A robotic mower's drive wheel is a plastic moulding on a thin steel gearmotor shaft. This part carries the torque from one to the other.

- Shaft: 8 mm diameter, 7 mm across its single flat. The flat is 13.7 mm long and ends at a shoulder; the shaft's end has an M4 thread.
- A screw in that thread pulls the wheel's web toward the shoulder, with this part between them. It must be clamped, so the web may not land on the shaft's end.
- Torque: 2.45 N m in steady driving, 5 N m peak, in both directions.
- The wheel's glass-filled polypropylene should see no more than about 10 MPa of mean pressure.
- Room in the wheel's hub: 22 mm diameter.
- Wet grass, soil and fertiliser.
- 80,000 a year.

The shaft's flat is only 5.3 mm wide. At 5 N m half of it carries about 2.8 kN, a mean pressure near 78 MPa, so the piece on the shaft has to be metal. Outside, a hexagon 17 mm across flats gives the plastic six faces. Each takes about 290 N on half its width, or 5 MPa on average.

The section is the same from end to end, which suits pressing and sintering: a hexagon die, a D-shaped rod, no machining. Stainless powder withstands wet grass. The corners are rounded by 1 mm, so they don't cut into the hub.

The bore has 0.03 mm of room at the flat and 0.06 mm on the diameter, so it slides on by hand. The length is 14 mm, 0.3 mm more than the flat. The wheel's web therefore meets the driver before the shaft's end, and the screw clamps both against the shoulder.

The part in OpenSCAD (millimetres):

```openscad
// Wheel driver. Takes the torque from the shaft's flat to the wheel's hexagon.

$fn = 96;

driver_af = 17;
driver_length = 14;
shaft_d = 8;
shaft_flat = 7;

eps = 0.01;

// A round of diameter d with a flat so far from its axis, toward +x.
module d_section(d, flat) {
    difference() {
        circle(d = d);
        translate([flat, -d / 2]) square(d);
    }
}

module driver_outline() {
    offset(r = 1) offset(delta = -1)
        rotate(30) circle(d = driver_af / cos(30), $fn = 6);
}

module shaft_bore() {
    d_section(shaft_d + 0.06, shaft_flat - shaft_d / 2 + 0.03);
}

difference() {
    linear_extrude(driver_length) driver_outline();
    translate([0, 0, -eps])
        linear_extrude(driver_length + 2 * eps) shaft_bore();
}
```
